Between the two end plates of a welding carriage, 234 mm apart, something must support the front edge of the top cover and hold the rear edge of the control cover.

Datum: the middle of the span, the top cover's front edge (y = 0, positive rearward) and its underside (z = 0).

- End plates: one M4 screw each, at y 6, z -8.
- Top cover: M4 screws from above at x ±50, y 6.
- Control cover: 1.2 mm sheet with its upper face at z -5.5, reaching in to y 2.2. It must lift 2.5 mm, then draw forward.
- Spatter tray: its wall lies against y 0 up to z -7.5, with M3 screws at x ±80, z -12.

A moving saddle passes at y 13. Allow for a person leaning on the middle with 100 N. It sits beside the slot where spatter falls. Quantity: 200 a year.

A plain bar answers all four neighbours: 6061-T6 flat bar of 12 x 16 mm, sawn to 234 mm. Its 12 mm depth leaves 1 mm to the passing saddle.

The control cover needs no screws along its rear edge. A groove 4 mm wide and 2.5 mm deep takes the 1.2 mm sheet and still lets it rise 2.5 mm before it is drawn out. One pass of a disc cutter makes it. The groove lies just above the tray's wall, so the tray never covers it.

All other joints are blind threads: one in each end, two in the top and two in the front. They sit at different places along the bar, so none runs into another.

Leaning on the middle gives 100 x 234 / 4 = 5,850 N mm, about 12 MPa with the groove taken off. Black paint covers the bar.

The model, in CadQuery:

```python
"""Front rail. Its groove takes the control cover's rear edge, with room to lift the cover 2.5 mm and draw it forward.

The origin is the bar's centre, at y 6, z -8 from the brief's datum. The constants are places on the carriage, where that datum is y -33, z 148.5.
"""

import cadquery as cq

PITCH = {3: 0.5, 4: 0.7, 5: 0.8, 6: 1.0, 8: 1.25}
TAP_DRILL = {3: 2.5, 4: 3.3, 5: 4.2, 6: 5.0, 8: 6.8}
RUN_OUT = 3  # pitches drilled beyond a blind thread
HALF_LENGTH, END_T = 125, 8
INNER = HALF_LENGTH - END_T
PANEL_TOP = 143
PANEL_T = 1.2
TOP_FRONT = -33
TOP = 150
TOP_T = 1.5
RAIL, RAIL_H, RAIL_GROOVE, RAIL_TAP = 12, 16, 2.5, 10
SWITCH_RAIL_T = 8
SWITCH_RAIL_Y = 62
SWITCH_RAIL_TOP = 103.5
RAIL_ENDS = [(TOP_FRONT + RAIL / 2, TOP - TOP_T - RAIL_H / 2), (SWITCH_RAIL_Y, SWITCH_RAIL_TOP - SWITCH_RAIL_T / 2)]
TRAY_TAP = 6.5
TRAY_SCREWS = [(x, 136.5) for x in (-80, 80)]
RAIL_SCREWS = [(x, RAIL_ENDS[0][0]) for x in (-50, 50)]


def tapped(body, face, places, size, depth):
    """A blind thread with its drilled run-out."""
    return (
        body.faces(face)
        .workplane(origin=(0, 0, 0))
        .pushPoints(places)
        .cboreHole(TAP_DRILL[size], size, depth, depth + RUN_OUT * PITCH[size])
    )


RAIL_TRAY_SCREWS = [(x, z - RAIL_ENDS[0][1]) for x, z in TRAY_SCREWS]
GROOVE_W, COVER_LIFT = 4, 2.5
GROOVE_Z = PANEL_TOP - (PANEL_T - COVER_LIFT) / 2 - RAIL_ENDS[0][1]

groove = cq.Workplane("XY").box(2 * INNER, RAIL_GROOVE, GROOVE_W).translate((0, (RAIL_GROOVE - RAIL) / 2, GROOVE_Z))

rail = cq.Workplane("XY").box(2 * INNER, RAIL, RAIL_H).cut(groove)
rail = tapped(rail, ">Z", [(x, 0) for x, y in RAIL_SCREWS], 4, RAIL_TAP)
rail = tapped(rail, "<Y", RAIL_TRAY_SCREWS, 3, TRAY_TAP)
for end in ("<X", ">X"):
    rail = tapped(rail, end, [(0, 0)], 4, RAIL_TAP)

result = rail
```
